Please design the floor plate of a small classroom robot. Datum: x forward from the axle line, y from the centre line, underside 20 mm above the floor.

- Side walls, 2.85 to 3.15 mm thick, inner faces at y = ±50, ending at x = 115. Each has a 43.7 mm tongue centred at x = 40 and 8 mm tenons at x = 6.5 and 100. Behind x = -4.8 they reach down past the plate.
- Four M3 posts at (0.5, ±25) and (134, ±25).
- Ball caster at (115, 0): 38 mm flange against the underside, three M3 holes on a 32 mm circle, one at (99, 0). Nothing may stand above the plate there.
- Battery pack, 69 x 38 x 19 mm, centred at (25, 0), lead at its rear top edge. Two 3.6 mm ties cross it at x = 10 and 42.

Tyres start at y = ±63.5. The caster pushes up with 55 N at worst. Indoor use; 1,000 a year.

Everything meets this plate on flat faces, so I laser-cut it from 3 mm extruded acrylic, with no tool to pay for. It is annealed before the walls are cemented in.

The plate is 112 mm wide. Notches 44 mm long place the wall tongues with 0.3 mm play. The tenon slots are 3.3 mm wide, so the thickest wall enters, and have round ends.

The pack ends at x = -9.5, behind the main rear edge at -4.5. A tail 44 mm wide runs on to x = -18 and takes a bump before the pack or its lead does. Slots of 7 x 3 mm beside the pack pass the ties.

The caster's three holes are 4 mm, for M3 inserts that lie flush in the sheet. As a 50 mm strip across the 100 mm between walls, less one hole, the plate sees 55 x 100 / 4 / 69 mm³ = 20 MPa. The walls end level with the caster's centre, so this is a rough figure, to be tested.

The part in build123d (millimetres):

```python
"""Lower deck."""

from build123d import *

SHEET = 3  # extruded acrylic, ISO 7823-2: 2.85 to 3.15
DECK_W, DECK_REAR, DECK_NOSE = 112, -4.5, 140
NOSE_W, NOSE_L = 72, 25
CORNER_R = 1
WALL_Y = 50  # inner face
WALL_FRONT = DECK_NOSE - NOSE_L
NOTCH_X, NOTCH_L = 40, 44  # opening in each long edge of a deck
TAB_PLAY = 0.3
TENON_L, TENON_XS = 8, (6.5, 100)  # in closed slots, the rear one by the axle
M3 = 3
M3_CLEAR = 3.4
POST_Y, FRONT_POST_X = 25, 134
REAR_POST_X = 0.5
POSTS = [(x, side * POST_Y) for x in (FRONT_POST_X, REAR_POST_X) for side in (-1, 1)]
SPARE_Y = 43
SPARE_HOLES = [(WALL_FRONT, side * SPARE_Y) for side in (-1, 1)]
LOWER_HOLES = [(120, side * POST_Y) for side in (-1, 1)]  # spare
TAIL_W, TAIL_END = 44, -18  # the lower deck runs on past the battery pack and its lead, as their bumper
CASTER_X = 115
CASTER_PCD = 32
CASTER_SCREWS = PolarLocations(CASTER_PCD / 2, 3, 60)
INSERT_D = M3 + 1
CELL_D = 18.4
CELL_PITCH = 18.8
SLEEVE_T = 0.4
PACK_H = CELL_D + 2 * SLEEVE_T
PACK_W = CELL_PITCH + PACK_H
TIE_XS = (10, 42)
TIE_T = 1.2
TIE_SLOT = (7, 3)


def deck_outline():
    """The deck without its tail: the chamfered nose, the notches and round-ended slots for the walls, post holes and spare holes."""
    with BuildSketch() as deck:
        half = [(DECK_REAR, DECK_W / 2), (WALL_FRONT, DECK_W / 2), (DECK_NOSE, NOSE_W / 2)]
        Polygon(*[(x, -y) for x, y in half], *half[::-1], align=None)
        fillet(deck.vertices(), CORNER_R)
        with Locations((NOTCH_X, 0)), GridLocations(0, DECK_W, 1, 2):
            Rectangle(NOTCH_L, DECK_W - 2 * WALL_Y + TAB_PLAY, mode=Mode.SUBTRACT)
        with Locations(*[(x, 0) for x in TENON_XS]), GridLocations(0, 2 * WALL_Y + SHEET, 1, 2):
            SlotCenterToCenter(TENON_L, SHEET + TAB_PLAY, mode=Mode.SUBTRACT)
        with Locations(*POSTS, *SPARE_HOLES):
            Circle(M3_CLEAR / 2, mode=Mode.SUBTRACT)
    return deck.sketch


outline = deck_outline()
with BuildPart() as deck:
    extrude(outline, amount=SHEET)
    with BuildSketch(), Locations((TAIL_END, 0)):
        RectangleRounded(-TAIL_END, TAIL_W, CORNER_R, align=(Align.MIN, Align.CENTER))
    extrude(amount=SHEET)
    with BuildSketch(), Locations(*[(x, 0) for x in TIE_XS]), GridLocations(0, PACK_W + TIE_T, 1, 2):
        SlotOverall(*TIE_SLOT)
    extrude(amount=SHEET, mode=Mode.SUBTRACT)
    with Locations((0, 0, SHEET)), Locations(*LOWER_HOLES):
        Hole(M3_CLEAR / 2)
    with Locations((CASTER_X, 0, SHEET)), Locations(*CASTER_SCREWS):
        Hole(INSERT_D / 2)

result = deck.part
```
